A 5 kg six-axis arm needs a foot and housing, 200 a year, to stand in a dry shop on a plinth with four M12 threads on a 268 mm square and to carry the swing axis's deck 267 mm above it; the deck has a 249.75 mm spigot 5 mm deep, with eight M6 screws and a 5 mm dowel on a 266 mm circle. Inside hang a motor and its plate, which reach 137 mm from the axis and down to 80 mm above the plinth, and the cables with an M4 earth point; a disc 270 mm across and 2 mm thick closes the bottom with six M4 button-head screws on a 260 mm circle, and an upright connector plate 211 mm behind the axis takes M4 screws 88 mm to each side at heights of 32, 115 and 198 mm, and two in the middle at 32 and 198 mm. A crash twists the housing with 2,700 N m and tips it with 1,700 N m.

A closed barrel resists the twist best, and at 200 a year I sand cast it in A356, upright round one core. The barrel tapers from 299 to 290 mm across for draft, with a 5 mm wall that clears motor and plate. A box 200 mm wide runs back to the connector plate, with a 160 × 150 mm window for hands and cables.

The foot is 304 mm square and 18 mm thick, with raised pads at the bolts. The twist puts 2,700/(4 × 0.19) = 3.6 kN on each bolt. Two 10 mm dowel holes fix the position, and two M8 threads jack the foot off.

The top is cored to 244 mm and bored to 250 for the spigot, which leaves a seat 20 mm wide for the deck screws. The recess underneath is 5 mm deep, so the 2 mm disc and its 2.2 mm screw heads stay clear of the plinth.

The model, in FreeCAD:

```python
"""Base."""

import math

import FreeCAD as App
import Part
from FreeCAD import Vector

STOCK = 2.5  # on cast faces that are machined
DRAFT = 1.1
WALL = 5
LEAD = 0.5  # lead-in of pilots and seats
DOWEL = 5
PITCH = {3: 0.5, 4: 0.7, 5: 0.8, 6: 1, 8: 1.25}
TAP_DRILL = {3: 2.5, 4: 3.3, 5: 4.2, 6: 5, 8: 6.8}


def polar(r, degrees):
    return r * math.cos(math.radians(degrees)), r * math.sin(math.radians(degrees))


def bolt_circle(d, count, start=0):
    return [polar(d / 2, start + 360 * k / count) for k in range(count)]


def grid(firsts, seconds):
    return [(a, b) for a in firsts for b in seconds]


def point(axis, level, spot):
    """A spot names the two other coordinates, in the order x, y, z."""
    return Vector(*spot[: "XYZ".index(axis)], level, *spot["XYZ".index(axis) :])


def turned_solid(section):
    """A solid of revolution about z from its (radius, z) outline."""
    outline = Part.makePolygon([Vector(r, 0, z) for r, z in section + section[:1]])
    return Part.Face(outline).revolve(Vector(0, 0, 0), Vector(0, 0, 1), 360)


def block(xs, ys, zs):
    return Part.makeBox(*(abs(b - a) for a, b in (xs, ys, zs)), Vector(min(xs), min(ys), min(zs)))


def cutters(section, axis, start, end, spots):
    """Cuts along an axis, from the mouth at start to the floor at end, at each of the spots."""
    outward = point(axis, 1 if start > end else -1, (0, 0))
    rotation = App.Rotation(Vector(0, 0, 1), outward)
    cutter = turned_solid(section)
    return [cutter.transformed(App.Placement(point(axis, start, spot), rotation).toMatrix()) for spot in spots]


def drilled(axis, start, end, spots, d):
    """A plain round hole or seat."""
    depth = abs(start - end)
    return cutters([(0, 0), (d / 2, 0), (d / 2, -depth), (0, -depth)], axis, start, end, spots)


def blind(axis, start, end, spots, d, drill, extra):
    """A blind hole that ends in the hole that is drilled first."""
    depth, core = abs(start - end), drill / 2
    bottom = depth + extra
    section = [
        (0, 0),
        (d / 2, 0),
        (d / 2, -depth),
        (core, -depth),
        (core, -bottom),
        (0, -bottom - core * math.tan(math.radians(20))),
    ]
    return cutters(section, axis, start, end, spots)


def reamed(axis, start, end, spots, d):
    """H7; a blind one ends in the hole that is drilled first."""
    return blind(axis, start, end, spots, d, round(d - 0.2, 1), 2)


def tapped(axis, start, end, spots, d):
    return blind(axis, start, end, spots, d, TAP_DRILL[d], 3 * PITCH[d])


def fitted(axis, start, end, spots, d):
    """H7, with a lead-in."""
    depth = abs(start - end)
    section = [(0, 0), (d / 2 + LEAD, 0), (d / 2, -LEAD), (d / 2, -depth), (0, -depth)]
    return cutters(section, axis, start, end, spots)


def faced(axis, level, outward, firsts, seconds):
    """A flat between two opposite corners."""
    first, second = zip(firsts, seconds)
    return [block(*zip(point(axis, level + outward * (STOCK + 0.5), first), point(axis, level, second)))]


FOOT, FOOT_HEIGHT, FOOT_CORNER = 304, 18, 20
PAD_TOP, PAD_WIDTH = 21, 34
ANCHOR_AT, DOWEL_AT = 134, 106
ANCHORS = grid((-ANCHOR_AT, ANCHOR_AT), (-ANCHOR_AT, ANCHOR_AT))  # for M12 bolts
BASE_TOP = 267
BARREL_ROOT_R, BARREL_TOP_R = 149.6, 145  # with draft
BOX_HALF, BOX_TOP, BOX_END = 100, 212, 211
BOX_WINDOW = (-80, 80), (40, 190)
BASE_FLOOR_HOLE, BASE_TOP_HOLE, DECK_SPIGOT = 250, 244, 250
BOTTOM_PLATE_D = 270
BOTTOM_RECESS = 5
BOTTOM_SCREWS = bolt_circle(260, 6, 30)
DECK_SCREWS, DECK_DOWEL = bolt_circle(266, 8, 22.5), polar(133, 100)
PANEL_MIDDLE = 115
PANEL_SCREWS = grid((-88, 88), (32, PANEL_MIDDLE, 198)) + grid((0,), (32, 198))
BASE_EARTH, BASE_EARTH_FACE = (-62, 48), 186
BASE_FEATURES = [
    # foot
    faced("Z", 0, -1, (-154, 154), (-154, 154)),
    # recess for the bottom plate
    drilled("Z", 0, BOTTOM_RECESS, [(0, 0)], BOTTOM_PLATE_D + 2),
    # bottom plate screws
    tapped("Z", BOTTOM_RECESS, BOTTOM_RECESS + 8, BOTTOM_SCREWS, 4),
    # anchor holes
    drilled("Z", 0, PAD_TOP, ANCHORS, 14),
    # dowel holes
    drilled("Z", 0, PAD_TOP, [(-DOWEL_AT, ANCHOR_AT), (DOWEL_AT, -ANCHOR_AT)], 10),
    # jacking threads
    drilled("Z", 0, PAD_TOP, [(DOWEL_AT, ANCHOR_AT), (-DOWEL_AT, -ANCHOR_AT)], 8),
    # seat of the band
    faced("Z", BASE_TOP, 1, (-148, 148), (-148, 148)),
    # pilot of the band
    fitted("Z", BASE_TOP, BASE_TOP - 6, [(0, 0)], DECK_SPIGOT),
    # deck screws
    tapped("Z", BASE_TOP, BASE_TOP - 15, DECK_SCREWS, 6),
    # dowel of the band
    reamed("Z", BASE_TOP, BASE_TOP - 9, [DECK_DOWEL], DOWEL),
    # seats of the anchors
    drilled("Z", PAD_TOP, PAD_TOP - 0.5, ANCHORS, 26),
    # seat of the connector plate
    faced("X", BOX_END, 1, (-104, 104), (FOOT_HEIGHT - 2, BOX_TOP + 2)),
    # connector plate screws
    drilled("X", BOX_END, BOX_END - 10, PANEL_SCREWS, 4),
    # earth
    drilled("X", BASE_EARTH_FACE, BASE_EARTH_FACE - 8, [BASE_EARTH], 4),
]


def rounded(centres, r, z, start):
    """The outline around equal arcs, anticlockwise from the start angle of the first."""
    turn = 360 / len(centres)
    arcs = [
        Part.makeCircle(r, Vector(x, y, z), Vector(0, 0, 1), start + k * turn, start + (k + 1) * turn)
        for k, (x, y) in enumerate(centres)
    ]
    edges = []
    for arc, following in zip(arcs, arcs[1:] + arcs[:1]):
        a = arc.valueAt(arc.LastParameter)
        b = following.valueAt(following.FirstParameter)
        edges += [arc, Part.LineSegment(a, b).toShape()]
    return Part.Wire(edges)


def tapered(centres, r, start, height, taper):
    """Stands on the top of the foot, or hangs from it, and narrows away from it."""
    end_r = r - abs(height) * math.tan(math.radians(taper))
    root = rounded(centres, r, FOOT_HEIGHT, start)
    end = rounded(centres, end_r, FOOT_HEIGHT + height, start)
    return Part.makeLoft([root, end], True, True)


def box_solid(x, end, inset=0):
    low, high = BOX_HALF + 1.8 - inset, BOX_HALF - 1.8 - inset
    bottom, top = FOOT_HEIGHT + inset, BOX_TOP - inset
    corners = [(-low, bottom), (low, bottom), (high, top), (-high, top), (-low, bottom)]
    outline = Part.makePolygon([Vector(x, y, z) for y, z in corners])
    solid = Part.Face(outline).extrude(Vector(end - x, 0, 0))
    edges = [
        e for e in solid.Edges
        if e.CenterOfMass.z > top - 0.01 and abs(e.CenterOfMass.y) > high - 0.01
    ]
    return solid.makeFillet(3, edges)


def base_outside():
    c = FOOT / 2 - FOOT_CORNER
    foot = tapered([(c, c), (-c, c), (-c, -c), (c, -c)], FOOT_CORNER, 0, -FOOT_HEIGHT - STOCK, DRAFT)

    middle, half = (ANCHOR_AT + DOWEL_AT) / 2, (ANCHOR_AT - DOWEL_AT) / 2
    pads = [
        tapered([(x + half, y), (x - half, y)], PAD_WIDTH / 2, -90, PAD_TOP - FOOT_HEIGHT, 10)
        for x, y in grid((-middle, middle), (-ANCHOR_AT, ANCHOR_AT))
    ]

    root = BARREL_ROOT_R
    barrel = turned_solid([
        (0, 10),
        (root + 2.2, 10),
        (root + 2.2, FOOT_HEIGHT),
        (root, FOOT_HEIGHT),
        (BARREL_TOP_R, BASE_TOP + STOCK),
        (0, BASE_TOP + STOCK),
    ])
    edges = [e for e in barrel.Edges if isinstance(e.Curve, Part.Circle) and abs(e.Curve.Radius - root) < 0.01]
    barrel = barrel.makeFillet(2, edges)

    box = box_solid(90, BOX_END + STOCK)
    return foot.multiFuse(pads + [barrel, box]).removeSplitter()


def base_room():
    low, high = BARREL_ROOT_R - WALL, BARREL_TOP_R - WALL + 0.6
    floor, top = BASE_FLOOR_HOLE / 2, BASE_TOP_HOLE / 2
    room = turned_solid([
        (0, -STOCK),
        (floor, -STOCK),
        (floor, 16),
        (low, 22),
        (high, 238),
        (top, 249),
        (top, BASE_TOP + STOCK),
        (0, BASE_TOP + STOCK),
    ])
    room = room.fuse(box_solid(90, BOX_END - 10, WALL))
    room = room.fuse(block((BOX_END - 11, BOX_END + STOCK), *BOX_WINDOW)).removeSplitter()
    return room.cut(block(
        (BASE_EARTH_FACE - 8, BASE_EARTH_FACE),
        (BASE_EARTH[0] - 7, BASE_EARTH[0] + 7),
        (FOOT_HEIGHT, BASE_EARTH[1] + 7),
    ))


base = base_outside().cut(base_room())
for feature in BASE_FEATURES:
    base = base.cut(feature)

result = base.removeSplitter()
Part.show(result)
```
